This body holds the outlet valve of a reagent pump, and a second ball that shuts the outlet when the spout is off. Distances run outward from the pump's axis.

- **Port:** M12 × 1 from 19.5 in to 9, then 11 mm bore to a flat floor at 7.5, where you seal.
- **Contents, from the inner end:** seat 8.8 × 3 mm with 4.5 mm bore, 6 mm ball centred at 10.6, spring 5.3 mm across, second ball at 27.5. Without the spout that ball moves out 2 mm and must seal.
- **Casing:** a plate with a 12.6 mm hole, outer face at 34.5, to be kept from moving outward. Rails 16.6 mm apart reach 38.9.
- **Spout coupling:** starts at 44. Its 11.1 mm socket ends at 51.5, with a 10.85 mm sealing bead at 49. Its nose, about 3 × 1.2 mm, holds the second ball in.

33 cm³/s, 0.5 bar, strong acids, alkalis, solvents, 121 °C. 8,000 yearly.

Both balls and the spring go in from the inner end, and the seat, pressed 0.2 mm tight into an 8.6 mm socket, shuts them in. The valve is then one cartridge to screw in. PFA bears the reagents; two core pins meet in the throat of the moulding.

Four ribs guide the balls with at least 0.3 mm of play, so each finds its own seat. About 16 mm² stays open beside the second ball, as much as in the seat's bore.

The outer seat is a cone of 30° half angle, placed so that the ball meets it after 2 mm. Its throat is 4.6 mm wide: smaller than the ball's 5.2 mm contact circle, yet with some 13 mm² left round the coupling's nose.

A 16 mm collar at 34.8 fits between the rails and holds the casing with 0.3 mm of play. The 13 mm hexagon reaches 4.6 mm past the rails for a wrench. The nipple is 11 mm, 0.15 mm tight in the bead, and its end is only 1.1 mm thick, so it yields a little and seals.

The part in build123d (millimetres):

```python
"""Discharge valve. A cartridge: the seat shuts in both balls and the spring. Its z is the distance from the pump's axis."""

import math
from build123d import *

PORT_D = 12
PORT_DEPTH = 9
BLOCK_R = 19.5
MOUNT_X = 34.5
BALL_D = 6
SAFETY_LIFT = 2
SEAT_D = 8.8
SEAT_T = 3
SEAT_MOUTH = 6.8
SEAT_ANGLE = 30
SEAT_SOCKET, PILOT_D = SEAT_D - 0.2, 10.6  # the inner seat is pressed into the valve, whose end seals on the port's floor
SPRING_D = 5.3
WIRE = 0.35
SPRING_FITTED = 13
HEX = 13
COLLAR_D = 16
NIPPLE_D = 11
NIPPLE_END = 51.5
SEAT_SLOPE = math.tan(math.radians(SEAT_ANGLE))
BALL_TO_APEX = BALL_D / 2 / math.sin(math.radians(SEAT_ANGLE))
BALL_PROUD = BALL_TO_APEX - SEAT_MOUTH / 2 / SEAT_SLOPE
BALL_TO_SPRING = math.sqrt(BALL_D ** 2 - (SPRING_D - 2 * WIRE) ** 2) / 2
VALVE_X = BLOCK_R - PORT_DEPTH
BALL_X = VALVE_X + BALL_PROUD
SPRING_X = BALL_X + BALL_TO_SPRING
SAFETY_X = SPRING_X + SPRING_FITTED + BALL_TO_SPRING
COUPLING_X = 44
SUBTRACT = Mode.SUBTRACT


def outline(plane, *points):
    """A closed outline on a plane; a third number rounds that corner."""
    with BuildSketch(plane) as sketch:
        Polygon(*[p[:2] for p in points], align=None)
        for p in points:
            if len(p) == 3:
                fillet(sketch.vertices().sort_by_distance((*p[:2], 0))[0], p[2])
    return sketch.sketch


def turned(*points, mode=Mode.ADD):
    return revolve(outline(Plane.XZ, *points), Axis.Z, mode=mode)


def ball_guides(start, end):
    """Four ribs that guide a ball and leave it free to find its seat; the liquid passes between them."""
    with BuildPart() as ribs:
        with BuildSketch(Plane.XY.offset(end)), PolarLocations(BALL_D / 2 + 1.2, 4, 45):
            Rectangle(1.8, 1.3)
        extrude(amount=start - end, taper=0.6)
    return ribs.part


VALVE_COLLAR, COLLAR_END, THROAT_R = MOUNT_X + 0.3, MOUNT_X + 2.5, 2.3
OUTER_APEX = SAFETY_X + SAFETY_LIFT + BALL_TO_APEX
THROAT_X = OUTER_APEX - THROAT_R / SEAT_SLOPE

end = VALVE_X - SEAT_T
with BuildPart() as valve:
    with BuildSketch(Plane.XY.offset(COLLAR_END)):  # stands out past the rails, for the wrench
        RegularPolygon(HEX / 2, 6, major_radius=False)
    extrude(amount=COUPLING_X - 0.5 - COLLAR_END, taper=1)
    turned((0, end), (PILOT_D / 2 - 0.1, end), (PILOT_D / 2, VALVE_X), (PORT_D / 2, VALVE_X + 0.7), (PORT_D / 2, BLOCK_R + 1),
           (PORT_D / 2 + 0.15, VALVE_COLLAR), (COLLAR_D / 2, VALVE_COLLAR), (COLLAR_D / 2, COLLAR_END), (NIPPLE_D / 2, COLLAR_END),
           (NIPPLE_D / 2, NIPPLE_END - 1), (NIPPLE_D / 2 - 0.3, NIPPLE_END), (0, NIPPLE_END))
    turned((0, end), (SEAT_SOCKET / 2, end), (SEAT_SOCKET / 2, VALVE_X), (4, VALVE_X), (3.85, OUTER_APEX - 3.85 / SEAT_SLOPE),
           (THROAT_R, THROAT_X), (THROAT_R, THROAT_X + 0.8), (3.4, THROAT_X + 2), (3.55, NIPPLE_END - 7),
           (4.3, NIPPLE_END - 4.5), (4.4, NIPPLE_END), (0, NIPPLE_END), mode=SUBTRACT)  # the nipple's thin end seals in the coupling
    add(ball_guides(VALVE_X + 0.5, OUTER_APEX - 3.2 / SEAT_SLOPE))

result = valve.part
```
